Owners of a talking toy check one small status light when they charge it. The LED is on a circuit board inside a 2 mm case wall, and its light has to reach the outside.

The wall has a 2.2 mm round hole, split through its middle by the joint between the two case halves. Measured from the wall's inner face, the board's edge lies 2.1 mm in, its top 1.6 mm below the hole's axis, and the LED sits on it close behind that edge. Outside, a cloth flap lies 2.7 mm from the wall. The piece should need no glue, and a child's fingernail mustn't get it out or push it in. Make 20,000 a year.

Because the hole is split, the pipe can be laid into one half and trapped by the other. That allows a collar on each side of the wall, which glue-free fixing in a whole hole wouldn't.

The rod is 2 mm thick and reaches 2.6 mm behind the wall, close to the LED and 0.6 mm above the board. Both collars are 3 mm across and 1 mm thick, so each overlaps the hole by 0.4 mm all round. They leave 0.2 mm of play on the wall's thickness. The outer one is rounded by 0.6 mm, so a nail slips off, and stays at least 1.5 mm from the flap, even when the pipe has slid outward by its play.

Clear polycarbonate carries the light and is tough enough for such thin collars. The mould parts through the pipe's axis, since two collars on one rod couldn't be drawn endwise.

The model, in build123d:

```python
"""Light pipe. Its two collars flank the port wall, whose inside is z = 0."""

from build123d import *

UP = (Align.CENTER, Align.CENTER, Align.MIN)
DOWN = (Align.CENTER, Align.CENTER, Align.MAX)
CASE_H = 80
WALL = 2
PIPE_D = 2
PIPE_COLLAR_D = 3
PIPE_COLLAR_T = 1
PIPE_PLAY = 0.2
PIPE_END_Y = -35.4
PORT_WALL = WALL - CASE_H / 2

with BuildPart() as pipe:
    with Locations((0, 0, WALL)):
        Cylinder(PIPE_COLLAR_D / 2, PIPE_COLLAR_T, align=UP)
        fillet(pipe.edges().group_by(Axis.Z)[-1], 0.6)
        Cylinder(PIPE_D / 2, WALL + PIPE_END_Y - PORT_WALL, align=DOWN)
    with Locations((0, 0, -PIPE_PLAY)):
        Cylinder(PIPE_COLLAR_D / 2, PIPE_COLLAR_T, align=DOWN)

result = pipe.part
```
